Cables on a mower need fixed points along steel walls and decks, nine on each machine and 1,800 a year. Each point holds a rubber grommet that snaps into a 19 mm hole in sheet of about 2.7 mm, with a 23 mm flange and a 15 mm bore; the hole's middle must stand 20 mm off the wall, with the cable running parallel to it. Cables are up to 9 mm thick and get tied to the point, and engine shaking, mud and wash water are constant.

At nine a machine the holder should cost almost nothing, so it is a flat tab, laser-cut from 2.66 mm S235 offcuts and welded on by its straight foot. That thickness suits the grommet's groove. A bent bracket with a screw would add a fold, a hole and a fastener.

The tab is 30 mm wide and reaches 15 mm beyond the hole's middle, which leaves 5.5 mm of metal round the 19 mm hole. Below, the grommet's flange ends 8.5 mm from the wall, so there is room for the weld, and the grommet goes in after painting. The outer corners are rounded by 13 mm and the cut edges, which are drawn square, are broken by 0.3 mm before painting, so nothing catches a hand or a cable, and a tie can pass round the tab without being cut.

The part in CadQuery (millimetres):

```python
"""Cable eye. Welded on by its foot; a lead runs through its grommet, along z, and is tied to it. The origin is the hole's middle, and the wall lies at x = -20."""

import cadquery as cq

SKIN = 2.66
PORT_D = 19
EYE_H = 20
EYE_R = 15

result = (
    cq.Workplane("XY")
    .box(EYE_H + EYE_R, 2 * EYE_R, SKIN, centered=False)
    .translate((-EYE_H, -EYE_R, 0))
    .edges("|Z and >X")
    .fillet(EYE_R - 2)
    .cut(cq.Workplane("XY").circle(PORT_D / 2).extrude(SKIN))
)
```
